The outward half of a toy robot's right arm closes against an inner half at an upright seam. A 2.3 mm tapping screw comes from the body along the shoulder's axis. It leaves the inner half's floor 4.5 mm inward of the seam and ends 2.5 mm outward of it. This screw alone holds the arm on when a child pulls outward with 70 N. Another screw crosses the seam by 5 mm, at a point 26 mm ahead of the axis and 7.8 mm below it, and a peg of 1.75 × 2 mm sits 7.9 mm behind and 2 mm above. At the front the halves trap a hand with a flange of 23.2 × 1.5 mm, flattened to 22 mm; ahead of the flange the hand is round, 21.4 mm across, and fills the cuff's mouth. The forearm's axis passes 10.5 mm under the shoulder's and rises 6° forward, and the flange begins 43.5 mm along it. The arm's colour changes yearly. 200,000 are needed each year.

The pull on the shoulder decides the main feature. A boss of 4.4 mm grows from the outer wall, crosses the seam and lands on the inner half's floor. The screw so finds 7 mm of plastic, 5.2 mm of it with full thread: 70/(π × 2.3 × 5.2) = 1.9 MPa, which ABS holds easily. A boss that ended at the seam would leave only the screw's last 2.5 mm, mostly its point.

A second boss, of 4.2 mm, takes the forearm's screw, and a third has a 2 mm hole for the peg. All three stand square to the seam, so they draw with the shell. No screw head shows on this side.

The wall is 1.5 mm and the ABS is coloured through, so a new scheme needs no paint. Inside the cuff, half a groove takes the hand's flange with 0.1 mm of play, and its flat keeps the hand from turning. Three shallow rings outside mark the cuff, and a low cap marks the shoulder.

The model, in CadQuery:

```python
"""Right outer arm."""

import math
import cadquery as cq

WALL = 1.5
FINE_DRAFT = 0.6
PLAY = 0.1  # a side, between moulded pieces
PILOT = 1.8
BOSS = 4.4
DRUM_R = 10.8
DRUM_IN = 6
DRUM_OUT = 4.5
CAP_R = 5.6
CAP_H = 1.3
FOREARM_DROP, FOREARM_PITCH, ELBOW_AT, ELBOW_R = 10.5, 6, 14, 6.2
FOREARM = [(6.1, 15.5), (8.2, 22), (11.4, 29.5), (13.2, 37), (13.4, 42), (12.5, 46.5)]  # radius, length
CUFF_GROOVES = (28.5, 32, 35.5)
ARM_SCREW_AT, ARM_PEG = 25, (7.9, 2)
HAND_R = 10.7
HAND_FLANGE_R = 11.6
HAND_FLAT = 11
HAND_SUNK = 3


def slope(angle):
    return math.tan(math.radians(angle))


def along_x(x, y=0, z=0):
    return cq.Location(cq.Plane.named("YZ", (x, y, z)))


def turned(corners, at):
    """The solid of revolution about the z axis of at, from corners (radius, height),
    or (radius, height, rounding) where a corner is rounded."""
    spots = [cq.Vector(c[0], c[1], 0) for c in corners]
    profile = cq.Workplane("XZ").moveTo(spots[0].x, spots[0].y)
    for k in range(1, len(corners)):
        here, corner = spots[k], corners[k]
        if len(corner) == 2:
            profile = profile.lineTo(here.x, here.y)
            continue
        after = (k + 1) % len(corners)
        to_back, to_next = spots[k - 1] - here, spots[after] - here
        back, on = to_back.normalized(), to_next.normalized()
        half = math.acos(back.dot(on)) / 2
        leg = min(
            corner[2] / math.tan(half),
            0.49 * to_back.Length * (1 + (len(corners[k - 1]) == 2)),
            0.49 * to_next.Length * (1 + (len(corners[after]) == 2)),
        )
        start, end = here + back * leg, here + on * leg
        middle = here + (back + on).normalized() * (leg * (1 - math.sin(half)) / math.cos(half))
        profile = profile.lineTo(start.x, start.y).threePointArc((middle.x, middle.y), (end.x, end.y))
    return profile.close().revolve(360, (0, 0, 0), (0, 1, 0)).val().moved(at)


def peg(at, d, length, draft=FINE_DRAFT):
    return cq.Solid.makeCone(d / 2, d / 2 - length * slope(draft), length).moved(at)


def pilot(at, depth):
    """A blind hole for a tapping screw, with a lead-in."""
    return turned([(0, -0.2), (PILOT / 2 + 0.45, -0.2), (PILOT / 2 + 0.04, 0.3), (PILOT / 2 + 0.04 - depth * slope(FINE_DRAFT), depth), (0, depth)], at)


# z runs down the forearm, x points up
FOREARM_AT = cq.Location((0, 0, 0), (1, 0, 0), -FOREARM_PITCH) * cq.Location(
    cq.Plane((0, 0, -FOREARM_DROP), (0, 0, 1), (0, -1, 0))
)
CUFF_AT = FOREARM_AT * cq.Location((0, 0, FOREARM[-1][1]))


def on_forearm(length):
    """The point on the forearm's axis at a length."""
    return (FOREARM_AT * cq.Location((0, 0, length))).toTuple()[0]


def arm_bodies(wall=0):
    """Shoulder drum, upper arm and forearm; with wall, the rooms in them."""
    r, half = DRUM_R - wall, DRUM_OUT - wall
    drum = [(0, wall - DRUM_IN), (r - 0.2, wall - DRUM_IN, 0.9 - wall / 3), (r, 0), (r - 0.2, half, 3.4 - wall)]
    drum += [(0, half)] if wall else [(CAP_R + 0.4, half), (CAP_R, half - 0.3), (CAP_R - 0.5, half + CAP_H * 0.7, 2), (0, half + CAP_H)]

    spots = [(radius - wall * 1.07, length) for radius, length in FOREARM]
    ball = ELBOW_R - wall
    if wall:
        spots[-2:] = [(spots[-2][0], FOREARM[-1][1] - HAND_SUNK - 1.6)]
    forearm = (
        cq.Workplane("XZ")
        .moveTo(0, ELBOW_AT - ball)
        .threePointArc((ball * math.sqrt(0.5), ELBOW_AT - ball * math.sqrt(0.5)), spots[0])
        .spline(spots[1:], includeCurrent=True)
        .lineTo(0, spots[-1][1] + 1.5)
        .close()
        .revolve(360, (0, 0, 0), (0, 1, 0))
        .val()
        .moved(FOREARM_AT)
    )

    elbow = cq.Vector(*on_forearm(ELBOW_AT))
    upper = cq.Location(cq.Plane(cq.Vector(0, 0, 0), elbow.cross(cq.Vector(1, 0, 0)), elbow))
    return [turned(drum, along_x(0)), forearm,
            turned([(0, 5), (half - 0.9, 5), (ball - 0.4, 12, 3), (ball - 0.4, elbow.Length), (0, elbow.Length)], upper)]


def hand_flange(height, grow=0):
    return (
        cq.Workplane("XY")
        .circle(HAND_FLANGE_R + grow)
        .extrude(height)
        .intersect(cq.Workplane("XY").rect(3 * HAND_FLANGE_R, 2 * (HAND_FLAT + grow)).extrude(height))
        .val()
    )


def girth_at(length):
    """The forearm's outer radius at a length, by bisection along its side."""
    girth = cq.Edge.makeSpline([cq.Vector(r, at, 0) for r, at in FOREARM])
    low, high = 0.0, 1.0
    for _ in range(40):
        middle = (low + high) / 2
        if girth.positionAt(middle).y < length:
            low = middle
        else:
            high = middle
    return girth.positionAt(low).x


def arm_shell():
    """The left arm, hollow and not yet split."""
    drum, forearm, upper = arm_bodies()
    arm = cq.Workplane(obj=drum).union(upper).union(forearm)
    for room in arm_bodies(WALL):
        arm = arm.cut(room)
    for length in CUFF_GROOVES:
        r = girth_at(length)
        arm = arm.cut(turned([(r - 0.35, length), (r + 0.3, length - 0.9), (r + 0.7, length + 0.6)], FOREARM_AT))
    arm = arm.cut(turned([(0, -7), (HAND_R - 0.6, -7), (HAND_R - 0.6, -HAND_SUNK), (HAND_R + PLAY, -HAND_SUNK), (HAND_R + PLAY, 3), (0, 3)], CUFF_AT))
    return arm.cut(hand_flange(WALL + 2 * PLAY, PLAY).moved(CUFF_AT * cq.Location((0, 0, -HAND_SUNK - PLAY))))


def make_left_outer_arm():
    """The shoulder's screw reaches through the inner half into its middle boss."""
    boss = along_x(WALL - DRUM_IN)
    screw_seat = along_x(0, *on_forearm(ARM_SCREW_AT)[1:])
    drum, forearm, _ = arm_bodies(WALL / 2)
    outer_side = cq.Workplane("XY").box(40, 160, 100, centered=(False, True, True))
    return (
        arm_shell()
        .intersect(outer_side)
        .union(peg(screw_seat, BOSS - 0.2, 12, -FINE_DRAFT).intersect(forearm))
        .union(peg(along_x(0, *ARM_PEG), 3.8, 5, -FINE_DRAFT).intersect(drum))
        .union(peg(boss, BOSS, DRUM_IN + DRUM_OUT - 2 * WALL + 0.3, -FINE_DRAFT))
        .cut(pilot(screw_seat, 7))
        .cut(pilot(boss, 7.8))
        .cut(peg(along_x(-0.1, *ARM_PEG), 2, 2.6))
    )


part = make_left_outer_arm()

result = part.mirror("YZ")
```
